Under the bath of a misting machine we want something that catches drips from its seals and plug-in connections, and gathers them where a leak sensor can feel them. Control electronics at 24 V lie below.

Take the middle of the four threads in the supporting frame's lips as datum, in the plane of the lips' underside. It lies 19 mm in front of the frame's own middle. The frame has two level lips, from 98 to 115 mm left and right, with M3 threads at ±107.5 mm across and ±45 mm front to back. The bath covers ±78 mm across, and from 52 mm in front of the datum to 44 mm behind it. The connection block reaches 50 mm behind.

The sensor is 22 × 22 × 6 mm and is stuck down flat. There are 21 mm of free height below the lips. The drips are hypochlorous acid water. The machine stops soon after the sensor gets wet, so slow leaks are the case to design for. The stop does not end a leak, though: a full bath holds 0.5 L, which the feed pump can draw back into its can at about 150 ml a minute. 300 a year.

A shallow bowl with a flat rim does the job, provided that the pump empties the bath as soon as a leak is felt. A loss of mains in mid-run stays open. The bowl is 180 × 112 mm, so it reaches past the bath on every side and 6 mm behind the connection block. It is 16 mm deep and holds about 0.3 L. With its wall it takes 17.7 mm of the 21 mm free.

A slow leak can bring down the whole 0.5 L of a full bath, so 0.2 L would run over the rim above the electronics. The 3.3 mm of height left would add only 0.06 L. So the control's designer is asked to have the feed pump draw the bath back into the can for 4 minutes as soon as the sensor gets wet, which is enough for 0.6 L. A leak of 50 ml a minute brings down at most 0.2 L in that time, and the bowl has room for it.

With the mains off nothing pumps, so the control is also asked to pump the bath back after every run, and the user is to be told to wait for that before switching off. If the mains fails or is switched off in mid-run and a seal leaks, 0.2 L can still run over the rim. The lead engineer has to choose between accepting this and having an overflow hose led from the bowl to a vessel lower down.

The rim measures 230 × 130 mm and lies against the frame's lips, held by four screws through 3.4 mm holes at the given threads. A full bowl weighs only 3 N, so a mean wall of 1.7 mm is enough.

The floor is flat, so the sensor sticks down anywhere on it, and the first millimetres of liquid spread to its electrodes.

The shape suits vacuum forming in ABS, which stands the acid: one hollow tool, walls leaning 12° for release, and rounded edges at floor and rim so that the sheet does not thin sharply there. The rim is trimmed and its holes are drilled in a jig.

CAD program (CadQuery, mm):

```python
"""Drip tray."""

import cadquery as cq

CLEAR = {3: 3.4, 4: 4.8, 6: 6.6, 8: 9, 10: 11, 12: 12.5}
TRAY = (230, 130)
TRAY_BOWL = (180, 112, 16)
TRAY_T = 1.7
TRAY_DRAFT = 12
TRAY_SCREWS = (215, 90)
UPRIGHT = (True, True, False)


def rounded(width, height, radius, grow=0):
    """A rounded rectangle, larger all round by grow."""
    return cq.Sketch().rect(width + 2 * grow, height + 2 * grow).vertices().fillet(radius + grow)


def tray_body(drop):
    """The tray's upper face, or drop under it its lower one, as a solid up to above the rim."""
    mouth = cq.selectors.BoxSelector(
        (-TRAY[0] / 2 + 1, -TRAY[1] / 2 + 1, -drop - 0.1),
        (TRAY[0] / 2 - 1, TRAY[1] / 2 - 1, -drop + 0.1),
    )
    rim = cq.Workplane("XY", origin=(0, 0, -drop)).box(*TRAY, 5 + drop, centered=UPRIGHT)
    return (
        cq.Workplane("XY", origin=(0, 0, -drop))
        .placeSketch(rounded(*TRAY_BOWL[:2], 16, drop))
        .extrude(-TRAY_BOWL[2], taper=TRAY_DRAFT)
        .faces("<Z")
        .edges()
        .fillet(5 + drop)
        .union(rim)
        .edges(mouth)
        .fillet(4 - drop)
    )


tray = (
    tray_body(TRAY_T)
    .cut(tray_body(0))
    .faces(">Z")
    .workplane(origin=(0, 0, 0))
    .rarray(*TRAY_SCREWS, 2, 2)
    .hole(CLEAR[3])
)

result = tray
```
